Two equal collars turn with a 5 mm screw shaft and pass its thrust to needle cages, one on either side of a fixed plate. Each cage has a 5 mm bore, is 15 mm outside, and rolls directly on the collar. Measured from that rolling face, the collar's neighbour begins at 2.6 mm. For one collar it is a ball bearing's inner ring, 6.6 mm across, whose fixed outer ring has its inner edge at 8.6 mm diameter; for the other it is an M5 lock nut, 8 mm across flats. The housing bore is 15.6 mm. Thrust peaks at 1.55 kN in walking and the shaft reaches 6,700 rpm, in grease. 100 collars are needed a year.

Needles roll straight on this piece, so it must be as hard as a bearing race. It is turned from 100Cr6, hardened through, and then ground on race, hub and bore. The race is the full 15 mm of the cage, which leaves 0.3 mm a side in the housing.

The back must not rub on the fixed outer ring. A hub 7.8 mm across stands 0.3 mm proud, so only the hub touches the inner ring or the nut. At 1.55 kN its face sees 68 MPa against the nut, on about 23 mm², and 165 MPa against the narrower inner ring, which hardened steel bears.

The bore is 5.02 mm. The collar can slide on the shaft as the lock nut is drawn up, and this takes the play out of both cages. The bore has a 0.3 mm lead-in at the hub's end. The same shape serves in both places, turned round.

CAD program (build123d, mm):

```python
"""Thrust collar. The turning race is at z = 0; the hub bears on an inner ring or on the lock nut."""

import math
from build123d import *

LEAD_IN = 0.3
THRUST_BEARING = (5, 15, 2)  # AXK 0515: bore, outside, needles; one runs on each face of the fixed plate
THRUST_COLLAR_T = 2.6
THRUST_HUB = 0.3
THRUST_HUB_D = 7.8
COLLAR_PLAY = 0.02


def outline(corners, plane=Plane.XY):
    """A face through corners (u, v) or (u, v, radius)."""
    marks = []
    for k, corner in enumerate(corners):
        here, radius = Vector(*corner[:2]), corner[2] if len(corner) > 2 else 0
        back, on = ((Vector(*corners[i % len(corners)][:2]) - here).normalized() for i in (k - 1, k + 1))
        half = math.radians(back.get_angle(on)) / 2
        crown = here + (back + on).normalized() * (radius / math.sin(half) - radius) if radius else None
        marks.append((here + back * (radius / math.tan(half)), crown, here + on * (radius / math.tan(half))))
    edges = []
    for (start, crown, end), following in zip(marks, marks[1:] + marks[:1]):
        if crown is not None:
            edges.append(Edge.make_three_point_arc(start, crown, end))
        if (following[0] - end).length > 1e-5:
            edges.append(Edge.make_line(end, following[0]))
    face = Face(Wire(edges))
    return plane * (face if face.normal_at().Z > 0 else -face)


def turned(section, axis=Axis.X, mode=Mode.ADD):
    """Revolves corners (distance along the axis, radius) about X, or (radius, height) about Z."""
    revolve(outline(section, Plane.XY if axis == Axis.X else Plane.XZ), axis, mode=mode)


bore, r, hub, back = (THRUST_BEARING[0] + COLLAR_PLAY) / 2, THRUST_BEARING[1] / 2, THRUST_HUB_D / 2, THRUST_COLLAR_T - THRUST_HUB
with BuildPart() as collar:
    turned([(bore, 0), (r, 0), (r, back), (hub + THRUST_HUB, back), (hub, THRUST_COLLAR_T), (bore + LEAD_IN, THRUST_COLLAR_T), (bore, THRUST_COLLAR_T - LEAD_IN)], Axis.Z)

result = collar.part
```
